- Joins a small servo motor to a strain wave reducer, on one axis, in a robot's elbow.
- Datum: the reducer flange's rear face; distances run toward the motor.
- Reducer: Ø107 flange, Ø66.96 spigot 8 mm long, eight M5 screws on Ø96. They come from the motor side and go on through the flange.
- Motor: 60 mm square, Ø50 spigot 3 mm high, four M5 on Ø70. Each lies midway in angle between two reducer screws.
- The reducer's Ø26 input hub ends at 19 mm and must seat on the motor shaft's shoulder, 3 mm ahead of the motor's face.
- A set screw in that hub, at 14 mm, must be reached from outside, midway between two motor screws.
- Load: motor of 1.7 kg, peak torque about 2 N m.
- Room: Ø120. Resin mist outside, grease inside.
- 60 a year.

The hub ends at 19 mm and the shaft's shoulder stands 3 mm proud of the motor, so the motor's face belongs at 22 mm. That sets the thickness.

The loads are small and alignment matters most, so I turn a Ø107 ring from 6061-T6 bar. A Ø67 register, 9 mm deep, takes the reducer's spigot. A Ø50 bore behind it takes the motor's. Both can be bored from the same side, which keeps them true to each other.

Eight Ø5.5 holes on Ø96 let long screws clamp adapter and reducer together. The four M5 motor threads are blind. They start at the motor's face and their drill points stop 1.9 mm short of the reducer's register, so grease has no way out along them.

A Ø5 radial hole at 14 mm leads a hexagon key to the hub's set screw. It falls between the screw holes, and a rubber plug shuts it afterwards.

The model, in build123d:

```python
"""Roll adapter."""

import math
from typing import NamedTuple
from build123d import *

STOCK = 3  # left on cast faces that are machined
LEAD_IN = 0.6
CORD, GLAND_DEPTH, GLAND_W = 2, 1.5, 2.7  # O-rings are squeezed by a quarter
PX = (1, 0, 0)
PY = (0, 1, 0)
NY = (0, -1, 0)
PZ = (0, 0, 1)
NZ = (0, 0, -1)
G18 = 9.728  # ISO 228 G1/8
PITCH = {3: 0.5, 4: 0.7, 5: 0.8, 6: 1, 8: 1.25, G18: 0.907, 10: 1.5, 12: 1.75, 16: 2}
CLEAR = {3: 3.4, 4: 4.5, 5: 5.5, 6: 6.6, 8: 9, 10: 11, 12: 13.5, 16: 18}


class Holes(NamedTuple):
    """Round cuts from one side. kind: drill, tap, ream, sink (flat bottom), bore (milled) or seat (bored to H7, with a lead-in)."""
    way: tuple  # out of the metal
    spots: list
    d: float
    depth: float
    kind: str = "drill"
    cored: float = 0  # the opening that is there before
    lead: float = LEAD_IN


class Flat(NamedTuple):
    """A milled face."""
    way: tuple
    at: tuple
    long: float
    wide: float
    stock: float = STOCK + 1


class Spigot(NamedTuple):
    """A round pilot, left standing by cutting away a ring out to the given diameter."""
    way: tuple
    at: tuple
    d: float
    out: float
    depth: float


class Gland(NamedTuple):
    """The groove of an O-ring in a face."""
    way: tuple
    at: tuple
    bore: float


def on(way, at=(0, 0, 0), turn=0):
    """The place whose z is way."""
    x = Vector(PY if abs(way[0]) == 1 else PX)
    return Plane(at, x_dir=x - Vector(way) * x.dot(Vector(way)), z_dir=way).location * Rot(0, 0, turn)


def polar(r, angle, z=0):
    return r * math.cos(math.radians(angle)), r * math.sin(math.radians(angle)), z


def ring(way, at, pcd, count, start=None):
    return [tuple((on(way, at) * Pos(polar(pcd / 2, (180 / count if start is None else start) + 360 * k / count))).position) for k in range(count)]


def tap_drill(d):
    return round(d - PITCH[d] + 0.01, 1)


def spun(profile):
    """A solid of revolution about z from corners (r, z)."""
    with BuildPart() as body:
        with BuildSketch(Plane.XZ):
            Polygon(*profile, align=None)
        revolve(axis=Axis.Z)
    return body.part


def stepped(z, *steps, bore=0, edge=0):
    """The profile of a shaft that starts at z, with steps (diameter, where it ends)."""
    points = []
    for d, end in steps:
        points, z = points + [(d / 2, z), (d / 2, end)], end
    (r0, z0), (r1, z1) = points[0], points[-1]
    if edge:
        points = [(r0 - edge, z0), (r0, z0 + edge), *points[1:-1], (r1, z1 - edge), (r1 - edge, z1)]
    lead = edge * (bore > 0)
    return points + list(dict.fromkeys([(bore / 2 + lead, z1), (bore / 2, z1 - lead), (bore / 2, z0 + lead), (bore / 2 + lead, z0)]))


def rod(way, at, d, length, bore=0):
    return on(way, at) * spun(stepped(0, (d, length), bore=bore))


def block(x0, x1, y0, y1, z0, z1):
    return Solid.make_box(x1 - x0, y1 - y0, z1 - z0, Plane((x0, y0, z0)))


def machine(*cuts):
    """Takes holes, seats and flats out of the part that is being built."""
    for cut in cuts:
        if isinstance(cut, Flat):
            add(on(cut.way, cut.at) * block(-cut.long / 2, cut.long / 2, -cut.wide / 2, cut.wide / 2, 0, cut.stock), mode=Mode.SUBTRACT)
            continue
        if isinstance(cut, Spigot):
            add(rod(cut.way, cut.at, cut.out, cut.depth + 1, cut.d), mode=Mode.SUBTRACT)
            continue
        if isinstance(cut, Gland):
            add(on(cut.way, cut.at) * face_gland(0, cut.bore), mode=Mode.SUBTRACT)
            continue
        r, floor = cut.d / 2, -cut.depth
        side = [(r + cut.lead, 0), (r, -cut.lead), (r, floor)] if cut.kind == "seat" else [(r, 0), (r, floor)]
        if cut.kind == "tap":
            side += [(tap_drill(cut.d) / 2, floor), (tap_drill(cut.d) / 2, floor - 2 * PITCH[cut.d])]
        tool = spun([(0, 0), *side, (0, side[-1][1])])
        add([on(cut.way, spot) * tool for spot in cut.spots], mode=Mode.SUBTRACT)


def turned(profile, *cuts):
    with BuildPart() as body:
        add(spun(profile))
        machine(*cuts)
    return body.part


def face_gland(z, bore):
    return rod(NZ, (0, 0, z), bore + CORD + GLAND_W, GLAND_DEPTH, bore + CORD - GLAND_W)


class Motor(NamedTuple):
    """The mounting face is z = 0 and the shaft points up; stator, brake and resolver end so far below it."""
    square: float
    flange: float
    spigot: float
    pcd: float
    screw: int
    shaft: int
    out: float
    stator: float
    brake: float
    resolver: float
    plug_way: tuple = PY


MOTOR_400W = Motor(60, 7, 50, 70, 5, 14, 30, 90, 124, 150)


class StrainWave(NamedTuple):
    """The flange's front face is z = 0; the output face is at out."""
    d: float
    flange: float
    pcd: float
    screw: int
    body: float
    spigot: float
    output: float
    out: float
    out_pcd: float
    out_screw: int
    cup: float


WAVE_25 = StrainWave(107, 10, 96, 5, 86, 67, 68, 28, 42, 6, 61)
WAVE_SCREWS = 8
WAVE_HUB = 26
WAVE_HUB_THREAD = Holes(NY, [(0, -WAVE_HUB / 2, -24)], 4, 7)
ROLL_ADAPTER_L = 22
ROLL_ADAPTER = [(34, 0), (53, 0), (53.5, 0.5), (53.5, ROLL_ADAPTER_L - 0.5), (53, ROLL_ADAPTER_L), (25.5, ROLL_ADAPTER_L), (25, ROLL_ADAPTER_L - 0.5), (25, 9), (33.5, 9), (33.5, 0.5)]
MOTOR_4_THREADS = Holes(PZ, ring(PZ, (0, 0, ROLL_ADAPTER_L), MOTOR_400W.pcd, 4), 5, 9.5, "tap")
ROLL_ADAPTER_CUTS = [Holes(PZ, ring(PZ, (0, 0, ROLL_ADAPTER_L), WAVE_25.pcd, WAVE_SCREWS), CLEAR[5], ROLL_ADAPTER_L + 0.5), MOTOR_4_THREADS]
KEY_HOLE = Holes(PY, [(0, WAVE_25.d / 2, -WAVE_HUB_THREAD.spots[0][2] - WAVE_25.flange)], 5, 30)  # reaches the wave generator's set screw

result = turned(ROLL_ADAPTER, *ROLL_ADAPTER_CUTS, KEY_HOLE)
```
